We need a collar that locks a 10 kg drilling head onto a drill press quill, 300 a year.

The head ends in a round neck with four spring jaws, 59.94 mm across the outside and 55 mm inside, parted by 6 mm slits. From the neck's open end the jaws are plain for 30 mm; then comes a 62 mm shoulder. Your part goes over the jaws from the open end and squeezes them onto the 55 mm quill. The quill takes the drilling thrust itself. What you hold is the head's weight plus 600 N of pull as the bits back out, about 700 N in all, and the angle at which the user has set the head. He loosens and tightens it with a hand key at every change of spacing, in wood dust.

One screw across a split ring is quick to work with a hand key. An M8 at 15 N m pulls with 15 / (0.2 × 0.008) = 9.4 kN. Round the ring that presses the jaws with up to 2π times as much, so even half of it, at a friction of 0.1, holds about 3 kN against the 700 N asked.

The ring is C45 steel, turned from hollow bar and blackened. It is 30 mm long, to cover the jaws up to the shoulder, with a 60 mm bore. The 83 mm outside is 5 mm off-centre: 6.5 mm of wall opposite the slit can bend, while 16.5 mm on the slit's side has room for the screw. A milled pocket gives the head a flat seat, and the far side has 12 mm of thread in use. The 6 mm slit is cut last, so that the ring stays round while it is bored and tapped.

The model, in CadQuery:

```python
"""Clamp collar. The origin is on the bore's axis at mid-length; +z points from the neck's open end to its shoulder."""

from math import cos, radians, sin, tan
import cadquery as cq

BREAK = 0.3
PITCH, TAP_DRILL = {6: 1, 8: 1.25, 10: 1.5}, {6: 5, 8: 6.8, 10: 8.5}
JAWS_D = 60  # the step up to the neck is the shoulder that keeps the collar over the slits
COLLAR_D, COLLAR_L, COLLAR_EDGE = 83, 30, 1
COLLAR_OFFSET = 5  # the outside is eccentric, thick on the screw's side
SLIT_W, MOUTH_W, MOUTH_ANGLE = 6, 13, 90
CLAMP_SCREW, CLAMP_X, CLAMP_SEAT, CLAMP_POCKET_W = 8, 37, 15, 16
CLAMP_HOLE_D = 9
CLAMP_THREAD_L = 17


def drilled_depth(thread, length):
    return length + 1.6 * PITCH[thread]


def drill_point(d, angle=140):
    return d / 2 / tan(radians(angle / 2))


def mouth_apex():
    """Where the two bevels at the mouth of the collar's slit would meet."""
    return COLLAR_OFFSET + (COLLAR_D**2 - MOUTH_W**2) ** 0.5 / 2 - MOUTH_W / 2 / tan(radians(MOUTH_ANGLE / 2))


collar = (
    cq.Workplane("XY", origin=(COLLAR_OFFSET, 0, 0))
    .cylinder(COLLAR_L, COLLAR_D / 2)
    .edges("%CIRCLE")
    .chamfer(COLLAR_EDGE)
    .faces(">Z")
    .workplane(origin=(0, 0, 0))
    .hole(JAWS_D)
    .faces(">Z")
    .edges(cq.selectors.RadiusNthSelector(0))
    .chamfer(BREAK)
)

screw = cq.Plane(origin=(CLAMP_X, 0, 0), xDir=(1, 0, 0), normal=(0, 1, 0))
pocket = (
    cq.Workplane(screw)
    .workplane(offset=CLAMP_SEAT)
    .moveTo(CLAMP_POCKET_W, -CLAMP_POCKET_W / 2)
    .lineTo(0, -CLAMP_POCKET_W / 2)
    .threePointArc((-CLAMP_POCKET_W / 2, 0), (0, CLAMP_POCKET_W / 2))
    .lineTo(CLAMP_POCKET_W, CLAMP_POCKET_W / 2)
    .close()
    .extrude(COLLAR_D / 2)
)

# Clearance hole, blind thread and tap drill, turned about the screw's axis
tap_d = TAP_DRILL[CLAMP_SCREW]
tap_depth = drilled_depth(CLAMP_SCREW, CLAMP_THREAD_L)
screw_hole = (
    cq.Workplane("XY", origin=(CLAMP_X, 0, 0))
    .polyline([
        (0, CLAMP_SEAT),
        (CLAMP_HOLE_D / 2, CLAMP_SEAT),
        (CLAMP_HOLE_D / 2, 0),
        (CLAMP_SCREW / 2, 0),
        (CLAMP_SCREW / 2, -CLAMP_THREAD_L),
        (tap_d / 2, -CLAMP_THREAD_L),
        (tap_d / 2, -tap_depth),
        (0, -tap_depth - drill_point(tap_d)),
    ])
    .close()
    .revolve(360, (0, 0), (0, 1))
)

slit = cq.Workplane("XY").box(COLLAR_D, SLIT_W, 2 * COLLAR_L, centered=(False, True, True))
mouth_x = MOUTH_W * cos(radians(MOUTH_ANGLE / 2))
mouth_y = MOUTH_W * sin(radians(MOUTH_ANGLE / 2))
mouth = (
    cq.Workplane("XY", origin=(mouth_apex(), 0, 0))
    .polyline([(0, 0), (mouth_x, -mouth_y), (mouth_x, mouth_y)])
    .close()
    .extrude(COLLAR_L, both=True)
)

result = collar.cut(pocket).cut(screw_hole).cut(slit).cut(mouth)
```
